This housing joins a robot's upper arm to its turning forearm, and swings in a fork 148 mm wide. From the elbow axis and the midplane: on the right a reducer's output face lies at 55 mm, with an 80 mm pilot, eight M10 threads on a 55 mm circle and a seal of 128 × 8 mm; on the left go a bearing and a lip seal, each 100 mm outside and 10 mm wide. The forearm's axis runs forward 45 mm above the elbow axis; its hollow reducer seats 114 mm ahead on a 70 mm pilot with twelve M3 threads on a 61 mm circle, its seal is 100 × 6 mm, the forearm begins 149 mm ahead, and its motor (60 mm square, 102 mm long) lies parallel, 79 mm below. The elbow brings 135 N m steadily and 395 N m at peak. A stop block of 28 × 22 mm on the fork's right side, 95 mm from the elbow axis and 5 degrees behind straight below it, must stop the housing past 65 degrees down and 165 degrees up from square to the upper arm. A 4 mm pin on the forearm, 55 mm from its axis, must stop it past 170 degrees each way, coolant splashes the outside, and 300 are needed a year.

Two crossing drives and a hidden motor make a hollow, branching shape, so it is a cored A356 sand casting. A tube of 120 mm holds the forearm drive, a lobe beneath it the motor, and a cross hub of 154 mm the elbow joint. Most walls are 4.5 mm.

The hub is 144 mm wide and leaves 2 mm to each side of the fork. Its right web is 10 mm thick under the M10 screws. At peak each carries 395 / (8 × 0.0275) = 1.8 kN across, which friction takes.

The left bore is 0.07 mm smaller than the bearing, because the outer ring turns under the load and must stay tight in warm aluminium. It is held within 0.05 mm of the right pilot.

An 8 mm deck carries the forearm reducer. The front face ends 1 mm short of the forearm and has a groove 5 mm wide, whose ends stop the pin between 172 and 173 degrees. The rear is open, so motor and belt go in from there.

The part in CadQuery (millimetres):

```python
"""Elbow housing."""

import math
import cadquery as cq

ELBOW_OFFSET = 45
RANGE = {"J3": (-65, 165), "J4": (-170, 170)}
OVERTRAVEL, BLOCK_TRAVEL = 2, 1  # from the end of a range to a stop pin, and to a stop block, which then gives way
O = (0, 0)
J4 = (0, ELBOW_OFFSET)
DRAFT, STOCK, OVERRUN = 1.2, 2, 6  # castings: degrees, machining stock, and how far a skin runs into a core print
WALL = 6
THIN_WALL = 4.5
LEAD = 0.6
ZERO_SLOT = 4  # each joint but J6 has a slot in both links, and is at zero when a gauge key of this width lies in both
PITCH = {4: 0.7, 5: 0.8}
CLEARANCE = {3: 3.4, 10: 11}


def around(centre, d, count, first=0):
    """Points on a bolt circle."""
    turns = [math.radians(first + 360 * k / count) for k in range(count)]
    return [(centre[0] + d / 2 * math.cos(t), centre[1] + d / 2 * math.sin(t)) for t in turns]


def clock(centre, r, angle):
    """A point r from the centre, turned from straight up toward the rear."""
    return centre[0] + r * math.sin(math.radians(angle)), centre[1] + r * math.cos(math.radians(angle))


def base(axis, a, b):
    """The workplane from which extrude(b - a) fills level a to level b."""
    return cq.Workplane("YZ", origin=(a, 0, 0)) if axis == "X" else cq.Workplane("XZ", origin=(0, b, 0))


def rods(axis, points, d, a, b):
    return base(axis, a, b).pushPoints(points).circle(d / 2).extrude(b - a)


def slot(axis, p, q, d, a, b):
    """A slot with its end centres at p and q, from level a to level b."""
    middle = ((p[0] + q[0]) / 2, (p[1] + q[1]) / 2)
    angle = math.degrees(math.atan2(q[1] - p[1], q[0] - p[0]))
    return base(axis, a, b).pushPoints([middle]).slot2D(math.dist(p, q) + d, d, angle).extrude(b - a)


def turned(corners, axis, at=O):
    """A body of revolution from (radius, level) corners; a third number rounds that corner."""
    profile = cq.Sketch().polygon([c[:2] for c in (*corners, corners[0])])
    for u, v, *radius in corners:
        if radius:
            profile = profile.reset().vertices(cq.selectors.NearestToPointSelector((u, v, 0))).fillet(radius[0])
    profile = profile.reset()
    if axis == "X":
        start = cq.Workplane("YX", origin=(0, at[0], at[1]))
    else:
        start = cq.Workplane("XY", origin=(at[0], 0, at[1]))
    return start.placeSketch(profile).revolve(360, (0, 0, 0), (0, 1, 0))


def bore(axis, at, d, top, floor, fit=False):
    """A round seat from its mouth at top to its floor. A fit is H7, but JS7 for the bearing, and has a lead-in."""
    r, out = d / 2, 1 if top > floor else -1
    if fit:
        mouth = [(r, top - out * LEAD), (r + LEAD, top), (r + LEAD, top + out * 0.01), (0, top + out * 0.01)]
    else:
        mouth = [(r, top + out * OVERRUN), (0, top + out * OVERRUN)]
    return turned([(0, floor), (r, floor), *mouth], axis, at)


def tapped(at, m, length, grip, joint):
    """A tapped hole, open to the rear, for a screw that clamps that much; it ends in the drill's point."""
    r, core = m / 2, round(m - PITCH[m], 1) / 2
    depth = round(length - grip + 1.6 * PITCH[m], 1)
    drilled = depth + 1.6 * PITCH[m]
    corners = [(0, -drilled - 0.6 * core), (core, -drilled), (core, -depth), (r, -depth), (r, 0.01), (0, 0.01)]
    return turned([(u, joint + v) for u, v in corners], "X", at)


def zero_slot(axis, centre, r, angle, face, deep, reach=1):
    """One link's half of a zero mark, from that radius out through the rim."""
    return slot(axis, clock(centre, r, angle), clock(centre, r + ZERO_SLOT * reach, angle), ZERO_SLOT, face - 1, face + deep)


# strain wave units; bolts are (circle, count)
J3_GEAR_OUTPUT, J3_GEAR_NOSE, J3_GEAR_BOLTS = 80, 113, (55, 8)
J4_GEAR_RING, J4_GEAR_SPLINE, J4_GEAR_SPLINE_TO, J4_GEAR_BOSS, J4_GEAR_BOLTS = 90, 70, 38, 46, (61, 12)


def bolts(centre, pattern):
    circle, count = pattern
    return around(centre, circle, count, 180 / count)


J3_BEARING = (80, 100, 10)
J3_GRIP = 0.07
J3_SEAL = (80, 100, 10)
J3_GEAR_SEAL = (113, 128, 8)
J4_SEAL = (90, 100, 6)
BUFFER = (28, 22, 13)
LUG = 14
J4_PIN = (4, 16)
TRACK_DEEP = 4.5
TRACK_PLAY = 0.5
CLIP_TAB = 2
CAM_KEY = (3, 8)
J3_OUT = 55
J3_BUFFER_R, J3_BUFFER_ANGLE, J3_ZERO = 95, -185, 60
TUBE_R, TUBE_FRONT, TUBE_REAR = 60, -148, 88
LOBE = [(-140, 70, -81), (-100, 80, -86), (-60, 87, -90), (-20, 90, -93), (20, 90, -93), (60, 90, -93), (100, 90, -93)]  # x, width, bottom
LOBE_EDGE, LOBE_BLEND = 15, 8
HUB_R, HUB_FACE, HUB_WALL, LUG_R = 77, 72, 10, 104
FOREARM_PILOT = 3
J4_OUT = TUBE_FRONT - 1 - FOREARM_PILOT
J4_DECK = J4_OUT + J4_GEAR_SPLINE_TO
J4_DECK_BACK = J4_DECK + 8
J4_PLATE_FRONT = -79
J4_PLATE = 5
J4_KEY_AT = (0, 2)
J4_TRACK = 55
J3_BEARING_FLOOR = -HUB_FACE + J3_SEAL[2] + J3_BEARING[2]
J3_OUTPUT_AT, J3_OUTPUT_SEAT = bolts(O, J3_GEAR_BOLTS), J3_OUT - HUB_WALL
J4_CASE_AT = bolts(J4, J4_GEAR_BOLTS)
J4_SLIDE_AT = [(-27, 4), (27, 4)]
ELBOW_REAR_AT = [(0, 98), (-53, 40), (53, 40), (-24, -77), (24, -77)]
ELBOW_CLIP_AT, ELBOW_CLIP_FACE = clock(J4, 45, -50), 46


def lug_angles(joint, buffer_angle, buffer_r):
    """Where a link's two lugs stand, so that each meets the buffer just past an end of the range."""
    touch = math.degrees(math.asin((BUFFER[0] + LUG) / (2 * buffer_r - BUFFER[1])))
    low, high = RANGE[joint]
    return buffer_angle + touch + BLOCK_TRAVEL - low, buffer_angle - touch - BLOCK_TRAVEL - high


def lug(angle, inner, outer, y):
    side = cq.Sketch().rect(LUG + 3, outer - inner).vertices().fillet(3).reset()
    start = cq.Workplane("XZ", origin=(0, 0, (inner + outer) / 2))
    left = start.placeSketch(side).extrude(1, taper=DRAFT)
    right = start.placeSketch(side).extrude(y, taper=DRAFT).mirror("XZ")
    return left.union(right).rotate((0, 0, 0), (0, 1, 0), angle)


def lobe_section(x, width, bottom):
    r, low = width / 2, bottom + width / 2
    return (
        cq.Workplane("YZ", origin=(x, 0, 0))
        .moveTo(-r, low)
        .threePointArc((0, bottom), (r, low))
        .lineTo(r, ELBOW_OFFSET)
        .threePointArc((0, ELBOW_OFFSET + r), (-r, ELBOW_OFFSET))
        .close()
        .val()
    )


def lobe(wall=0):
    """The bulge under the elbow housing that holds the J4 motor."""
    bulge = cq.Solid.makeLoft([lobe_section(x + wall, width - 2 * wall, bottom + wall) for x, width, bottom in LOBE])
    return cq.Workplane(obj=bulge).faces("<X").edges().fillet(LOBE_EDGE - wall)


def on_tube(edge):
    p = edge.positionAt(0.5)
    return edge.geomType() == "BSPLINE" and abs(math.dist((p.y, p.z), J4) - TUBE_R) < 0.05 and p.x < LOBE[-1][0] - 1


def elbow_housing_skin():
    skin = rods("X", [J4], 2 * TUBE_R, TUBE_FRONT - OVERRUN, LOBE[-1][0] + 10).union(lobe())
    skin = skin.edges().filter(on_tube).fillet(LOBE_BLEND)
    high = HUB_FACE + STOCK
    rim = HUB_R - high * math.tan(math.radians(DRAFT))
    skin = skin.union(turned([(0, -high), (rim, -high), (HUB_R, 0), (rim, high), (0, high)], "Y"))
    for a in lug_angles("J3", J3_BUFFER_ANGLE, J3_BUFFER_R):
        skin = skin.union(lug(a, HUB_R - 8, LUG_R, HUB_FACE - 1))
    return skin


def elbow_housing_room():
    inner, end, bearing = TUBE_R - THIN_WALL, HUB_FACE + OVERRUN, J3_BEARING[1] / 2
    back, eye, ring = J4_DECK_BACK + STOCK, J4_GEAR_BOSS / 2 - STOCK, J4_GEAR_RING / 2 + 2
    seal = J3_GEAR_SEAL[1] / 2 + 8
    room = lobe(THIN_WALL).cut(rods("X", [J4], 2 * TUBE_R - 1, TUBE_FRONT, back))
    room = room.union(turned([(0, TUBE_FRONT - 10), (ring, TUBE_FRONT - 10), (ring, J4_DECK - 6, 4), (eye, J4_DECK - 6), (eye, back), (inner, back, 4), (inner, TUBE_REAR + 10), (0, TUBE_REAR + 10)], "X", J4))
    room = room.union(turned([(0, -end), (bearing - 5, -end), (bearing - 5, J3_BEARING_FLOOR + 5), (bearing + 6, J3_BEARING_FLOOR + 5, 3), (bearing + 7, 8 - HUB_FACE, 4), (HUB_R - WALL, 8 - HUB_FACE, 4), (HUB_R - 6, J3_OUT - 1), (0, J3_OUT - 1)], "Y"))
    room = room.cut(turned([(0, J3_OUTPUT_SEAT - STOCK), (40, J3_OUTPUT_SEAT - STOCK, 4), (48, J3_OUT - 2), (seal, J3_OUT - 2), (seal, end), (0, end)], "Y"))
    room = room.cut(rods("X", [*J4_SLIDE_AT, J4_KEY_AT], 13, J4_DECK, J4_PLATE_FRONT + STOCK))
    boss, face = ELBOW_CLIP_AT, ELBOW_CLIP_FACE
    room = room.cut(slot("X", boss, (1.3 * boss[0], 1.3 * boss[1] - 0.3 * ELBOW_OFFSET), 12, face - 14, face + STOCK))
    for p, q in zip(ELBOW_REAR_AT, rear_post_ends()):
        room = room.cut(slot("X", p, q, 14, TUBE_REAR - 14, TUBE_REAR + 20))
    return room.union(rods("Y", [O], J3_GEAR_NOSE + 2, J3_OUT + 5, end))


def rear_post_ends():
    return [(u * 1.3, ELBOW_OFFSET + (v - ELBOW_OFFSET) * 1.3) if v > 0 else (u * 1.4, v - 12) for u, v in ELBOW_REAR_AT]


def stop_track():
    """An arc-shaped groove for a stop pin."""
    width = J4_PIN[0] + 2 * TRACK_PLAY
    end = 180 - RANGE["J4"][1] - OVERTRAVEL
    outer, inner = J4_TRACK + width / 2, J4_TRACK - width / 2
    a, b = TUBE_FRONT - 1, TUBE_FRONT + TRACK_DEEP
    return (
        base("X", a, b)
        .moveTo(*clock(J4, outer, end))
        .threePointArc(clock(J4, outer, 180), clock(J4, outer, -end))
        .threePointArc(clock(clock(J4, J4_TRACK, -end), width / 2, 90 - end), clock(J4, inner, -end))
        .threePointArc(clock(J4, inner, 180), clock(J4, inner, end))
        .threePointArc(clock(clock(J4, J4_TRACK, end), width / 2, end - 90), clock(J4, outer, end))
        .close()
        .extrude(b - a)
    )


def elbow_housing_cuts():
    pivot = (CAM_KEY[0] + 0.1) / 2
    return [
        # right hub face: J3 seal seat, room for the reducer's nose, J3 output pilot and its screws
        bore("Y", O, J3_GEAR_SEAL[1], HUB_FACE, HUB_FACE - J3_GEAR_SEAL[2], True),
        bore("Y", O, J3_GEAR_NOSE + 4, HUB_FACE - J3_GEAR_SEAL[2], J3_OUT + 3),
        bore("Y", O, J3_GEAR_OUTPUT, J3_OUT + 3, J3_OUT, True),
        rods("Y", J3_OUTPUT_AT, CLEARANCE[10], J3_OUTPUT_SEAT - 1, J3_OUT + 1),
        # left hub face: J3 bearing and seal seat, seats for the J3 output screws, zero slot
        bore("Y", O, J3_BEARING[1] - J3_GRIP, -HUB_FACE, J3_BEARING_FLOOR, True),
        rods("Y", J3_OUTPUT_AT, 18, J3_OUTPUT_SEAT - 8, J3_OUTPUT_SEAT),
        zero_slot("Y", O, HUB_R - 6, J3_ZERO, -HUB_FACE, 3, 2.5),
        # front face: J4 seal seat, land round the J4 pilot, J4 reducer pilot, way for the input shaft
        bore("X", J4, J4_SEAL[1], TUBE_FRONT, TUBE_FRONT + J4_SEAL[2], True),
        bore("X", J4, J4_GEAR_SPLINE + 8, J4_DECK - 6, J4_DECK - 4),
        bore("X", J4, J4_GEAR_SPLINE, J4_DECK - 4, J4_DECK, True),
        bore("X", J4, J4_GEAR_BOSS + 2, J4_DECK, J4_DECK_BACK + STOCK + 1),
        rods("X", J4_CASE_AT, CLEARANCE[3], J4_DECK - 1, J4_DECK_BACK + 1),
        stop_track(),
        zero_slot("X", J4, TUBE_R, 0, TUBE_FRONT, 6),
        # rear face: rear cover screws, seats for the J4 case screws
        *[tapped(p, 4, 16, 8, TUBE_REAR) for p in ELBOW_REAR_AT],
        *[rods("X", [p], 17, J4_DECK_BACK, J4_DECK_BACK + 6) for p in J4_CASE_AT],
        # pads of the J4 motor plate, its screws, and the pivot of the belt's tension key
        rods("X", [*J4_SLIDE_AT, J4_KEY_AT], 16, J4_PLATE_FRONT, J4_PLATE_FRONT + 4),
        *[tapped(p, 5, 16, J4_PLATE, J4_PLATE_FRONT) for p in J4_SLIDE_AT],
        turned([(0, J4_PLATE_FRONT - 5 - 0.6 * pivot), (pivot, J4_PLATE_FRONT - 5), (pivot, J4_PLATE_FRONT + 0.01), (0, J4_PLATE_FRONT + 0.01)], "X", J4_KEY_AT),
        # elbow clip
        rods("X", [ELBOW_CLIP_AT], 18, ELBOW_CLIP_FACE, ELBOW_CLIP_FACE + 3),
        tapped(ELBOW_CLIP_AT, 4, 10, CLIP_TAB, ELBOW_CLIP_FACE),
    ]


housing = elbow_housing_skin().cut(elbow_housing_room())

# hub faces, front face and rear face
faced = cq.Workplane("XY").box(TUBE_REAR - TUBE_FRONT, 2 * HUB_FACE, 400).translate(((TUBE_REAR + TUBE_FRONT) / 2, 0, 0))
housing = housing.intersect(faced)

for tool in elbow_housing_cuts():
    housing = housing.cut(tool)

result = housing
```
